Pool robot's side wall, 40,000 a year, under chlorinated water. Datum: mid-robot at floor level; x along, h up, z outward.
- Roller bushes, 30 mm, z 155 to 186, at (±150.25, 45); up to 515 N toward x = 0.
- Pulleys, 61 mm, on the roller axes from z = 167.2 outward, with a 36.8 mm hollow up to z = 188.3 for the bushes' bosses; a belt, z 168.9 to 178.4, joins the one at x = -150.25 to the pinion on the motor boss's axis.
- Motor-box boss, 28.8 mm, at (-12.6, 64.5); 232 N belt pull.
- Tub: 4.2 mm dowel holes (±45, 22), face z = 155; screws (±80, 22) there and (±120, 165) at z = 167.5.
- Toothed track, z 180.5 to 195.5: hold its lower run's teeth down to h = 22.
- Cover: 4.5 mm pegs (±95, 48), hooks x = ±56, screws (±104, 189).
- Trim: screws (±36, 172.5), (0, 198). Handle nut, in a 17 mm slider, slides ±20 along h = 172.5; its bolt reaches in to z = 158.2.
- Lid pins, 6.8 mm, (±136.4, 182.8), entering from above.
- Bridge rests at h = 177.5, basket rims at 180.
- End panels slope 68° from (±147.7, 173.5); 2 mm ribs 5 and 43 down the slope.
- Cable, 9 mm, (-12.6, 112), in a grommet for a 16 mm hole in a 2.5 mm wall; its clamp, 28 by 21, pulls outward.

So many interfaces in one wall call for a moulding. ABS is tough enough and holds the positions that set the belt centres.

The wall is 2.5 mm thick and stepped. Its lower part is a tray 12.5 mm further in than the upper part, which makes room for pulleys and lets the roller bosses support the bushes over 31 mm. At 515 N the bush presses on its boss with 515 / (30 × 31) = 0.55 MPa on average, and more toward the outer end, where the track pulls. Ribs spread that load into the tray.

The motor boss fits a 29 mm hole with 0.1 mm of play a side, so the plate itself sets the belt's centre distance. A ledge 148 mm long holds the track down, and its ends are ramped to lead the teeth under. The slots for the cover's hooks lie in this ledge and need the mould's only slide.

The lid pins drop into notches open at the top. The cable clamp sits in a socket whose floor takes the pull.

The model, in CadQuery:

```python
"""Side plate."""

import math
import cadquery as cq

TAKE_UP = 0.25  # a little more than the play of a roller in its bush, so that belt and track run taut
AXLE_X, BRUSH_R = 150 + TAKE_UP, 45
AXLE_H = BRUSH_R
PINION_AT = (-12.6, 64.5)
TRACK_LANE = (180.5, 195.5)
RIM_R = 29.5
BUSH_R = 15
BOSS_OUT = 186
WALL = 2.5
COVE, RIB_COVE = 1.2, 0.8  # radii of the inside corners between walls, and at the roots of ribs
BAY_IN, BAY_RIM, BAY_TOP = 155, 166.7, 84
PLATE_IN, PLATE_OUT = 167.5, 170
PANEL_SLOPE = 68
PANEL_RIBS = (5, 43)
SHOULDER, SHOULDER_R, CROWN = (138, 197.5), 40, (0, 217, 750)
PROUD_ROOF = [(163, 137, 80), (138.3, 197.9, 40.5), (0, 217.5, 750)]
LEDGE_X, LEDGE_RAMP, LEDGE_H, LEDGE_OUT = 74, 63, (22, 25), 197.5
HOOK_X, HOOK_SLOT = 56, (182, 188.2)
POSTS, LEDGE_POST = [(x, 48) for x in (-95, 95)], (20, 29)
DIMPLES = [(s * x, h) for s in (-1, 1) for x, h in ((43, 96), (71, 90), (100, 96))]
GROMMET_AT = (PINION_AT[0], 112)
CLAMP_SPAN = (156, 166)
CLAMP_HALF = 14
CLAMP_HIGH = 10.5
COVER_SCREWS, COVER_SEAT, COVER_RISE = [(x, 189) for x in (-104, 104)], 165, 1.2
TRIM_SCREW = (0, 198)
TUB_SCREWS = [(s * x, h) for s in (-1, 1) for x, h in ((80, 22), (120, 165))]
DOWELS, DOWEL_D, DOWEL_LONG, PLATE_SPRUE = [(x, 22) for x in (-45, 45)], 4, 7, (15, 72)
TUB_RIM = 180
LID_SEAM = 0.8
HINGE_DEEP = 7
LID_TAIL = 12
LID_PIN_D = 6.8
BRIDGE_FOOT = TUB_RIM - WALL
PIVOT = (11, 172.5)
SLOT_HALF = 20
SLOT_SCREWS = [(x, PIVOT[1]) for x in (-36, 36)]
SLIDER_COLLAR = (17, 8)
NUT_POCKET = 157.4
PILOT_D = 29
PILOT = {2.9: 2.3, 3: 2.4, 3.5: 2.8, 4.2: 3.35}
CLEAR = {2.9: 3.2, 3.5: 3.9, 4.2: 4.6}


def outline(corners):
    """A closed sketch through corners (x, y) or (x, y, radius)."""
    if sum(a[0] * b[1] - a[1] * b[0] for a, b in zip(corners, [*corners[1:], corners[0]])) < 0:
        corners = corners[::-1]
    points, runs, edges = [cq.Vector(c[0], c[1]) for c in corners], [], []
    for k, corner in enumerate(corners):
        radius, p = corner[2] if len(corner) > 2 else 0, points[k]
        back, on = (points[k - 1] - p).normalized(), (points[(k + 1) % len(points)] - p).normalized()
        half = math.acos(back.dot(on)) / 2
        reach = radius / math.tan(half)
        runs.append((p + back * reach, p + (back + on).normalized() * (radius / math.sin(half) - radius), p + on * reach) if radius else (p,))
    for run, following in zip(runs, runs[1:] + runs[:1]):
        if len(run) == 3:
            edges.append(cq.Edge.makeThreePointArc(*run))
        if (following[0] - run[-1]).Length > 1e-6:
            edges.append(cq.Edge.makeLine(run[-1], following[0]))
    return cq.Sketch().face(cq.Wire.assembleEdges(edges))


def both_sides(half):
    """The corners of a symmetric outline, from those of its right half, bottom to top."""
    return [*half, *((-x, *rest) for x, *rest in reversed(half) if x)]


def inset(corners, by):
    """Corners that run anticlockwise, moved inward."""
    points, moved = [cq.Vector(c[0], c[1]) for c in corners], []
    for k, corner in enumerate(corners):
        a, b = (points[k] - points[k - 1]).normalized(), (points[(k + 1) % len(points)] - points[k]).normalized()
        p = points[k] + cq.Vector(-a.y - b.y, a.x + b.x) * (by / (1 + a.dot(b)))
        moved.append((p.x, p.y, *(max(r - by * math.copysign(1, a.cross(b).z), 0.5) for r in corner[2:])))
    return moved


def oblong(x0, x1, y0, y1, radius=0):
    return outline([(x0, y0, radius), (x1, y0, radius), (x1, y1, radius), (x0, y1, radius)])


def polar(radius, degrees, about=(0, 0)):
    return (about[0] + radius * math.cos(math.radians(degrees)), about[1] + radius * math.sin(math.radians(degrees)))


def loop(wheels):
    """The outline of a band round wheels (x, y, radius), which are listed anticlockwise."""
    pairs, edges = list(zip(wheels, wheels[1:] + wheels[:1])), []
    leave = [math.degrees(math.atan2(b[1] - a[1], b[0] - a[0]) - math.acos((a[2] - b[2]) / math.dist(a[:2], b[:2]))) for a, b in pairs]
    for k, (a, b) in enumerate(pairs):
        wrap = (leave[k] - leave[k - 1]) % 360
        edges.append(cq.Edge.makeThreePointArc(*(cq.Vector(*polar(a[2], leave[k - 1] + wrap * t, a)) for t in (0, 0.5, 1))))
        edges.append(cq.Edge.makeLine(cq.Vector(*polar(a[2], leave[k], a)), cq.Vector(*polar(b[2], leave[k], b))))
    return cq.Sketch().face(cq.Wire.assembleEdges(edges))


def pad(sketch, z0, z1, draft=1.0, on="XY"):
    """Extrudes a sketch from z0 to z1 above a plane; it narrows by the draft on its way."""
    solid = cq.Workplane(on).placeSketch(sketch).extrude(abs(z1 - z0), taper=draft)
    if z1 < z0:
        solid = solid.mirror(on)
    return solid.translate(cq.Plane.named(on).zDir * z0)


def pegs(places, z0, z1, d, draft=1.0):
    """Round bosses or holes, d across at z0, that narrow by the draft toward z1."""
    high, foot, way = abs(z1 - z0), cq.Vector(0, 0, z0), cq.Vector(0, 0, math.copysign(1, z1 - z0))
    tip = d / 2 - high * math.tan(math.radians(draft))
    peg = cq.Solid.makeCone(d / 2, tip, high, foot, way) if draft else cq.Solid.makeCylinder(d / 2, high, foot, way)
    return cq.Workplane("XY").pushPoints(places).eachpoint(lambda at: peg.moved(at))


def level(z, x=(-200, 200), y=(0, 250)):
    """Selects the edges that lie level at a height, within a range of x and y."""
    return cq.selectors.BoxSelector((x[0], y[0], z - 0.05), (x[1], y[1], z + 0.05), boundingbox=True)


def near(*point):
    return cq.selectors.NearestToPointSelector(point)


def lean_of(length, draft=0.5):
    return length * math.tan(math.radians(draft))


def pilots(places, z0, z1, screw):
    """Cored holes for thread-forming screws; they have the pilot's size half way down."""
    return pegs(places, z0, z1, PILOT[screw] + lean_of(abs(z1 - z0), 0.6), 0.6)


def turned(body, angle, at):
    return body.rotate((0, 0, 0), (0, 0, 1), angle).translate((at[0], at[1], 0))


ALONG = "YZ"  # sketches across the x axis: (y, z)
ACROSS = "XZ"  # sketches across the y axis: (x, z), standing out toward -y
AXLES = [(-AXLE_X, AXLE_H), (AXLE_X, AXLE_H)]
ROOF_SLOPE = math.degrees(math.atan2(CROWN[1] - SHOULDER[1], SHOULDER[0]))
LID_EDGE = polar(SHOULDER_R * math.tan(math.radians(PANEL_SLOPE - ROOF_SLOPE) / 2), -PANEL_SLOPE, SHOULDER)
LID_END = polar(2, -PANEL_SLOPE, LID_EDGE)
HINGE = polar(-HINGE_DEEP, 90 - PANEL_SLOPE, polar(-LID_TAIL, -PANEL_SLOPE, LID_END))
PANEL_TOP = polar(LID_SEAM, -PANEL_SLOPE, LID_END)


def bay(by, top):
    """The low tray of a side plate, round both roller bosses."""
    return outline(inset(both_sides([(AXLE_X + RIM_R, AXLE_H - RIM_R, RIM_R), (AXLE_X + RIM_R, 62.5, RIM_R), (164, 73.5, 3), (164, top + by)]), by))


def handle_slot(half):
    return loop([(x, PIVOT[1], half) for x in (-SLOT_HALF + 0.2, SLOT_HALF - 0.2)])


def cover_cup(at, radius):
    """Slotted upward, since the cover's bosses rise as its top is swung out."""
    return loop([(at[0], at[1] + rise, radius) for rise in (0, COVER_RISE)])


def clamp_socket(by):
    x, h = GROMMET_AT
    return oblong(x - CLAMP_HIGH - by, x + CLAMP_HIGH + by, h - CLAMP_HALF - by, h + CLAMP_HALF + by, 0.5 + by)


floor, rib_top = BAY_IN + WALL, 163

ledge = cq.Workplane("XY")
for x in (-40, 40):
    ledge = ledge.union(pad(oblong(x - 0.9, x + 0.9, LEDGE_H[0], 42), floor, 183))
ledge = ledge.intersect(pad(outline([(LEDGE_H[1] - 1, floor), (40, floor), (LEDGE_H[1] - 1, 182)]), -50, 50, 0, ALONG))
ledge = ledge.union(pad(oblong(-LEDGE_X, LEDGE_X, *LEDGE_H), floor, LEDGE_OUT, 0.5))
ledge = ledge.faces(">Z").edges("|Y").fillet(9)
for x in (-HOOK_X, HOOK_X):
    ledge = ledge.cut(pad(oblong(x - 6, x + 6, *HOOK_SLOT), -LEDGE_H[0], -LEDGE_H[1], 0, ACROSS))
for s in (-1, 1):  # ramps lead the track's teeth under the ledge
    ramp = outline([(s * LEDGE_RAMP, 19), (s * LEDGE_RAMP, LEDGE_H[0] + 0.1), (s * (LEDGE_X + 2), LEDGE_H[0] + 1.6), (s * (LEDGE_X + 2), 19)])
    ledge = ledge.cut(pad(ramp, LEDGE_OUT, TRACK_LANE[0] - 1.5, 0.55))
ledge = ledge.union(pad(oblong(-25, -6, LEDGE_H[0] + 0.6, 39, 1), floor, 178))
ledge = ledge.cut(pad(oblong(-22.8, -8.2, LEDGE_H[1] + 0.4, 36.8, 0.5), 178, floor))
for half, h0, h1, top in ((65, LEDGE_H[1] - 1, LEDGE_H[1] + 1.2, 168), (50, 30.6, 32.4, 164)):  # arched ribs
    arch = pad(oblong(-half, half, h0, h1), floor, top, 0.55)
    arch = arch.intersect(pad(outline(both_sides([(half, floor), (half - 12, top, 20)])), -h0, -h1, 0, ACROSS))
    ledge = ledge.union(arch)
ledge = ledge.union(pegs([LEDGE_POST], floor, 185, 9.4))
ledge = ledge.cut(pegs([LEDGE_POST], 185, floor, 5, 0.5))

plate = pad(bay(0, BAY_TOP + 1), BAY_IN, BAY_RIM)
plate = plate.union(pad(outline([(BAY_TOP, BAY_IN), (BAY_TOP + WALL, BAY_IN), (BAY_TOP + WALL + 0.3, PLATE_IN), (BAY_TOP, PLATE_IN)]), -163.5, 163.5, 0, ALONG))
plate = plate.cut(pad(bay(WALL, BAY_TOP), BAY_RIM, floor))
plate = plate.edges(level(floor)).fillet(COVE)
plate = plate.union(pad(outline(both_sides([(164, BAY_TOP), (168.5, 112, 20), *PROUD_ROOF])), PLATE_IN, PLATE_OUT, 0))
plate = plate.edges(near(0, BAY_TOP + WALL + 0.3, PLATE_IN)).fillet(COVE)

# Roller bosses with their ring and ribs
plate = plate.union(pegs(AXLES, floor, BOSS_OUT, 35.5, 0.5))
plate = plate.edges(level(floor, (-170, 170), (AXLE_H - 19, AXLE_H + 19))).fillet(COVE)
for x, h in AXLES:
    ring = pegs([(x, h)], floor, rib_top, 2 * 23.2).cut(pegs([(x, h)], floor, rib_top, 2 * 21.5, -1))
    plate = plate.union(ring)
    for angle, reach in ((0, 44), (28, 44), (-28, 44), *((a, RIM_R - 1.2) for a in (135, -135, 180))):
        rib = pad(oblong(16, reach, -0.8, 0.8), floor, rib_top - 0.5)
        plate = plate.union(turned(rib, angle + 180 * (x > 0), (x, h)))
    cross = x - math.copysign(40, x)
    plate = plate.union(pad(oblong(cross - 0.8, cross + 0.8, h - 21.5, h + 21.5), floor, rib_top - 0.5))
plate = plate.cut(pegs(AXLES, BOSS_OUT, BAY_IN, 2 * BUSH_R, 0.5))
for x, h in AXLES:
    plate = plate.cut(pad(oblong(x - 2.1, x + 2.1, h - 19, h), BOSS_OUT, BOSS_OUT - 2.9, 0))

# Track ledge, and posts that locate the cover
plate = plate.union(ledge)
plate = plate.edges(near(0, LEDGE_H[0], floor)).fillet(COVE)
plate = plate.union(pegs(POSTS, floor, 185, 9.4))
gusset = pad(oblong(-9, 9, -0.9, 0.9), floor, 182, 0.55)
gusset = gusset.intersect(pad(outline(both_sides([(8.5, floor), (5.2, 182)])), -1, 1, 0, ACROSS))
for at in POSTS:
    for angle in (45, 135):
        plate = plate.union(turned(gusset, angle, at))
plate = plate.cut(pegs(POSTS, 185, 173, 4.7, 0.5))
plate = plate.cut(pegs(POSTS, BAY_IN, 171, 5.4, 1))
plate = plate.union(pad(oblong(54, 88, 27, 70, 4), floor, floor + 0.8, 0))
plate = plate.cut(pegs(DIMPLES, PLATE_OUT, PLATE_OUT - 1.3, 4, 0))
plate = plate.cut(pegs([(31, 61)], floor, floor - 1.3, 6, 0))
for x in (-36, -33, 4):  # seams of the panel round the pinion, which is moulded with the plate
    plate = plate.cut(pad(oblong(x - 0.4, x + 0.4, 43, BAY_TOP - 1), floor, floor - 0.4, 0))

# Inside: cups for the cover's bosses, a pocket for the handle's nut, bosses for the trim, ribs beside the brushes
for at in COVER_SCREWS:
    plate = plate.union(pad(cover_cup(at, 6.7), PLATE_IN, COVER_SEAT - WALL))
    plate = plate.cut(pad(cover_cup(at, 4.4), PLATE_OUT, COVER_SEAT))
plate = plate.union(pad(handle_slot(SLIDER_COLLAR[0] / 2 + 3.3), PLATE_IN, BAY_IN + 0.2))
plate = plate.edges(level(PLATE_IN, (-33, 33), (PIVOT[1] - 13, PIVOT[1] + 13))).fillet(COVE)
plate = plate.cut(pad(handle_slot(SLIDER_COLLAR[0] / 2 + 0.9), PLATE_OUT, NUT_POCKET))
plate = plate.edges(level(NUT_POCKET, (-33, 33), (PIVOT[1] - 13, PIVOT[1] + 13))).fillet(COVE)
plate = plate.union(pegs(SLOT_SCREWS, PLATE_IN, 158, 8))
for x, h in SLOT_SCREWS:
    plate = plate.union(pad(oblong(x, math.copysign(30.5, x), h - 3, h + 3), PLATE_IN, 158))
plate = plate.cut(pilots(SLOT_SCREWS, PLATE_OUT, 159.7, 3.5))
for s in (-1, 1):
    plate = plate.union(pad(outline([(s * 157, BAY_TOP + 1.5), (s * 159, BAY_TOP + 1.5), (s * 143.5, 123), (s * 141.5, 123)]), PLATE_IN, BAY_IN + 0.5))
    # A stepped ledge under the bridge's foot and the basket's rim
    for x0, x1, h0, h1 in ((45, 54, BRIDGE_FOOT - 2, BRIDGE_FOOT), (53, 55, BRIDGE_FOOT - 2, TUB_RIM - 0.1), (54, 119.5, TUB_RIM - 2.1, TUB_RIM - 0.1)):
        plate = plate.union(pad(oblong(s * x0, s * x1, h0, h1), PLATE_IN, BAY_IN, 0.55))
    plate = plate.edges(near(s * 87, TUB_RIM - 2.1, PLATE_IN) + near(s * 87, TUB_RIM - 0.1, PLATE_IN)).fillet(RIB_COVE)
plate = plate.cut(pegs([*COVER_SCREWS, *TUB_SCREWS, TRIM_SCREW], BAY_IN, PLATE_OUT, CLEAR[3.5], 0))

# Dowels for the tub, the pilot of the motor box's boss, and a socket whose floor takes the pull of the cable's clamp
plate = plate.union(pegs(DOWELS, BAY_IN, BAY_IN - DOWEL_LONG + 2, DOWEL_D, 0.55))
plate = plate.union(pegs(DOWELS, BAY_IN - DOWEL_LONG + 2, BAY_IN - DOWEL_LONG, DOWEL_D - 2 * lean_of(DOWEL_LONG - 2, 0.55), 25))
plate = plate.union(pegs([PLATE_SPRUE], BAY_IN, BAY_IN - DOWEL_LONG, 4.4))  # stub of the sprue
plate = plate.cut(pegs([PINION_AT], BAY_IN, floor, PILOT_D, 0))
plate = plate.cut(pegs([PINION_AT], BAY_IN, BAY_IN + 0.7, PILOT_D + 1.4, 45))
plate = plate.union(pad(clamp_socket(2.2), PLATE_IN, CLAMP_SPAN[0] + 2, 0.55))
plate = plate.edges(level(PLATE_IN, (GROMMET_AT[0] - 14, GROMMET_AT[0] + 14), (GROMMET_AT[1] - 18, GROMMET_AT[1] + 18))).fillet(COVE)
plate = plate.cut(pad(clamp_socket(0.4), CLAMP_SPAN[0] + 2, CLAMP_SPAN[1], 0.55))
plate = plate.cut(pad(clamp_socket(1.2), CLAMP_SPAN[0] + 2, CLAMP_SPAN[0] + 3.5, 30))
plate = plate.cut(pegs([GROMMET_AT], CLAMP_SPAN[1], PLATE_IN, 19, 0))
for s in (-1, 1):
    # The lid's pin drops into a notch, which the cover's rim shuts
    plate = plate.cut(pad(loop([(s * HINGE[0], HINGE[1] + rise, LID_PIN_D / 2 + 0.2) for rise in (0, 20)]), PLATE_IN, PLATE_OUT, 0))
    for rib in PANEL_RIBS:
        corners = [polar(deep, 90 - PANEL_SLOPE, polar(rib + along, -PANEL_SLOPE, PANEL_TOP)) for along, deep in ((-1.2, -2.3), (1.2, -2.3), (1.2, -10.7), (-1.2, -10.7))]
        plate = plate.cut(pad(outline([(s * x, h) for x, h in corners]), PLATE_IN, PLATE_OUT, 0))
    for x in (37, 106):
        plate = plate.cut(pad(oblong(s * x - 1.8, s * x + 1.8, 91, 99), PLATE_IN, PLATE_OUT, 0))

# A recess 0.5 deep round and below the cable, whose grommet seats on the full wall
recess = pad(oblong(GROMMET_AT[0] - 16, GROMMET_AT[0] + 16, BAY_TOP + 2, GROMMET_AT[1] + 2), PLATE_OUT, PLATE_OUT - 0.5, 0)
plate = plate.cut(recess.cut(pegs([GROMMET_AT], PLATE_OUT, PLATE_OUT - 0.5, 2 * 12.3, 0)))
plate = plate.cut(pegs([GROMMET_AT], PLATE_IN, PLATE_OUT, 16, 0))

result = plate
```
